Middle shell of a survey camera, between lens housing and lid, all 64 x 82 mm with 5 mm corners. Quantity: 12 a year.

Datum: centre of the joint with the housing, z up, front toward -y. The lid's joint is at z = 18.5.
- The housing has a recess 61.8 x 79.8 mm, 1 mm deep. The lid has a spigot 61.5 x 79.5 mm, 1 mm long.
- Four M2.5 bolts pass right through at (±27, ±36).
- A processor board lies inside. It is 58.4 mm wide from y = -30.9 to 28.1, and 43.8 mm wide from -38.2 to 35.4. It is lowered in from above 3 mm further back, then slid forward.
- Its USB-C bezel, 11.5 x 4.5 mm, ends flush with the front face at x = 0, z = 6.7.
- A power plug, 10 x 3.4 mm, enters the +x side at y = 20, z = 13.

It flies in dry, dusty air and sees 5 g landings.

The board's way in decides the inside. Set back by 3 mm, its tail reaches y = 38.4, so the room runs to 38.8 mm front and rear. It is a cross: 59.6 mm wide in the middle and 45 mm at the ends. That leaves 2.2 mm walls and a solid boss in each corner for a 2.9 mm bolt hole.

I mill it from 6061 aluminium. Twelve a year don't justify a die, and the cutter gives close joints. The room's 3.5 mm corners suit a normal end mill.

Below, a 1 mm spigot enters the housing's recess with 0.15 mm all round. Above, a matching recess takes the lid's spigot. Both joints place the shells before the bolts go in, and leave dust no straight way through.

Two windows, each 12 x 5 mm, serve the front socket and the side plug. The bezel has 0.25 mm round it, so it can slide forward into its window and finish flush.

CAD program (CadQuery, mm):

```python
"""Camera body."""

import cadquery as cq

CAMERA, CAMERA_ROUND = (64, 82), 5
BODY_Z = 133.5
LID_Z = 152
REGISTER, REGISTER_IN, REGISTER_PLAY = 1, 1.1, 0.15
BODY_ROOM = (29.8, 31.5, 22.5, 38.8)
ROOM_ROUND = 3.5
BOLT_AT = (27, 36)
BOLT_CLEAR = 2.9
PORT, PORT_ROUND, USB_Z, PORT_Y, PORT_Z = (12, 5), 1.2, 140.2, 20, 146.5


def four(x, y):
    return [(-x, -y), (x, -y), (x, y), (-x, y)]


def cross(wide, short, narrow, long):
    """A room that leaves a boss in each corner."""
    quarter = [(wide, short), (narrow, short), (narrow, long)]
    half = quarter + [(-x, y) for x, y in quarter[::-1]]
    corners = half + [(-x, -y) for x, y in half]
    return cq.Sketch().polygon(corners + corners[:1]).vertices().fillet(ROOM_ROUND)


def camera_outline(inset=0.0):
    return rounded(CAMERA[0] - 2 * inset, CAMERA[1] - 2 * inset, CAMERA_ROUND - inset)


def rounded(width, height, radius):
    return cq.Sketch().rect(width, height).vertices().fillet(radius)


high = LID_Z - BODY_Z
body = cq.Workplane("XY").placeSketch(camera_outline()).extrude(high)
body = body.union(
    cq.Workplane("XY", origin=(0, 0, -REGISTER))
    .placeSketch(camera_outline(REGISTER_IN + REGISTER_PLAY))
    .extrude(REGISTER)
)
body = body.cut(
    cq.Workplane("XY", origin=(0, 0, high))
    .placeSketch(camera_outline(REGISTER_IN))
    .extrude(-REGISTER)
)
body = body.cut(
    cq.Workplane("XY", origin=(0, 0, -REGISTER))
    .placeSketch(cross(*BODY_ROOM))
    .extrude(high + REGISTER)
)
body = body.cut(
    cq.Workplane("XY", origin=(0, 0, -REGISTER))
    .pushPoints(four(*BOLT_AT))
    .circle(BOLT_CLEAR / 2)
    .extrude(high + REGISTER)
)
# Windows for the USB socket in front and the lead at the side
port = rounded(*PORT, PORT_ROUND)
body = body.cut(
    cq.Workplane("XZ", origin=(0, 0, USB_Z - BODY_Z))
    .placeSketch(port)
    .extrude(CAMERA[1])
)
body = body.cut(
    cq.Workplane("YZ", origin=(0, PORT_Y, PORT_Z - BODY_Z))
    .placeSketch(port)
    .extrude(CAMERA[0])
)

result = body
```
